A technician who transfers a live load has to know at a glance which of three switches is which, and this part names one of them on the panel's black, powder-coated steel front. The switches are 108 mm wide and stand side by side in a window. Above the window's upper edge there is a flat strip, bounded by a row of flush stud heads whose centres are 34.5 mm higher. The name must be readable from a standing position in a plant room and survive handling and dry wiping. Three are used in each panel, so 1,500 are needed a year.

The strip is flat and the label carries no load, so adhesive film will do: white polyester, 0.2 mm thick, which contrasts with the black front, can be printed with the name and stands up to wiping. The print itself is still to be settled. An engraved plate would need holes in the front or a separate adhesive, and adds nothing here.

It measures 39 x 26. The height leaves 8.5 mm of the 34.5 up to the stud heads' centres. The heads of these M4 studs reach at least 2 mm below their centres, so at most 6.5 mm is left to share between the window's edge and the heads. The width is well inside one switch's 108, so there is no doubt which switch it belongs to.

The corners are rounded to 3.5, because a square corner of film is the first place to lift when a hand or cloth passes over it. A steel-rule die cuts the outline.

The part in CadQuery (millimetres):

```python
"""Label."""

import cadquery as cq

LABEL_W = 39
LABEL_H = 26
LABEL_T = 0.2
LABEL_R = 3.5

result = (
    cq.Workplane("XY")
    .rect(LABEL_W, LABEL_H)
    .extrude(LABEL_T)
    .edges("|Z")
    .fillet(LABEL_R)
)
```
